- Sets the preload of a tapered bearing at one end of a level shaft, and seals the shaft there. With its twin at the far end it also centres the shaft.
- All depths from the carrier's outer face: M85x1.5 thread to 11 mm, shoulder at 14 mm, 62 mm H7 bore beyond.
- Bearing cup 62 mm outside, back at 24 mm, adjustable by 1 mm each way. Its cage needs 54 mm diameter and 4 mm depth.
- Lip seal 35 x 50 x 8 mm; it must not stand out of the face.
- Outward thrust 3.9 kN, reversing at every step, so the setting must lock.
- Splash oil inside, dust outside. 1,200 a year.

The reversing thrust is what would loosen this ring, so locking shapes it as much as sealing does. Two M5 set screws run through the threaded part at 36.5 mm radius and jack against the carrier's shoulder. That loads the thread one way and holds it.

The ring is 24 mm long: 12 mm of thread, then a pilot for the 62 mm bore with an O-ring. Its inner rim, outside the 54 mm cage recess, presses on the cup at 3.9 kN / 630 mm², about 6 MPa.

The seal sits flush in a 50 mm seat, 8 mm deep, against a 2 mm ledge. Between the seal and the thread there is room for four 5 mm spanner holes, spaced at 90° so that a pair is always within reach.

C45 is strong enough at these stresses. The ring is turned, drilled and blackened.

The part in CadQuery (millimetres):

```python
"""Adjusting ring."""

from math import cos, radians, sin
import cadquery as cq

INPUT_BEARING = (35, 62, 18, 14)
INPUT_CAGE = (54, 4)
INPUT_SEAL = (35, 50, 8)
PILOT_PLAY = 0.08
BREAK = 0.5
RING_PORT = (85, 1.5, INPUT_BEARING[1])
THREAD_L = 12
PLUG_L = 24
GROOVE_W = 4
GROOVE_DEPTH = 2.4
GROOVE_MID = 6
SEAL_LEDGE = 2
PIN_D = 5
PIN_DEPTH = 5
RING_PIN_R = 32
RING_PIN_ANGLES = (20, 110, 200, 290)
JACK_D = 5
JACK_R = 36.5
JACK_ANGLES = (65, 245)


def around(radius, angles=(0, 180)):
    return [(radius * cos(radians(angle)), radius * sin(radians(angle))) for angle in angles]


def plug_profile(thread, pitch, bore):
    """The outside of the ring, from its inner end up to its face at z = 0."""
    r, pilot, lead = thread / 2, (bore - PILOT_PLAY) / 2, 0.75 * pitch
    return [(bore / 2 - BREAK, -PLUG_L), (pilot, BREAK - PLUG_L), (pilot, -THREAD_L), (r - lead, -THREAD_L), (r, lead - THREAD_L), (r, -BREAK), (r - BREAK, 0)]


def plug(size, *inside):
    """A threaded plug with its O-ring groove; inside runs from the face round to the inner end."""
    groove = (
        cq.Workplane("XZ")
        .moveTo(size[2] / 2, GROOVE_MID - PLUG_L)
        .rect(2 * GROOVE_DEPTH, GROOVE_W)
        .revolve(360, (0, 0, 0), (0, 1, 0))
    )
    return (
        cq.Workplane("XZ")
        .polyline([*plug_profile(*size), *inside])
        .close()
        .revolve(360, (0, 0, 0), (0, 1, 0))
        .cut(groove)
    )


def seal_seat(seal, top, cage):
    r, floor = seal[1] / 2, top - seal[2]
    cage_r, cage_floor = cage[0] / 2, cage[1] - PLUG_L
    return [(r + BREAK, top), (r, top - 2 * BREAK), (r, floor), (r - SEAL_LEDGE, floor), (r - SEAL_LEDGE, cage_floor), (cage_r, cage_floor), (cage_r, -PLUG_L)]


ring = plug(RING_PORT, *seal_seat(INPUT_SEAL, 0, INPUT_CAGE))
ring = (
    ring.faces(">Z")
    .workplane(origin=(0, 0, 0))
    .pushPoints(around(RING_PIN_R, RING_PIN_ANGLES))
    .cskHole(PIN_D, PIN_D + 2 * BREAK, 90, PIN_DEPTH)
)
# Two set screws jack against the carrier's shoulder and lock the thread
ring = (
    ring.faces(">Z")
    .workplane(origin=(0, 0, 0))
    .pushPoints(around(JACK_R, JACK_ANGLES))
    .cskHole(JACK_D, JACK_D + 2 * BREAK, 90, THREAD_L)
)

result = ring
```
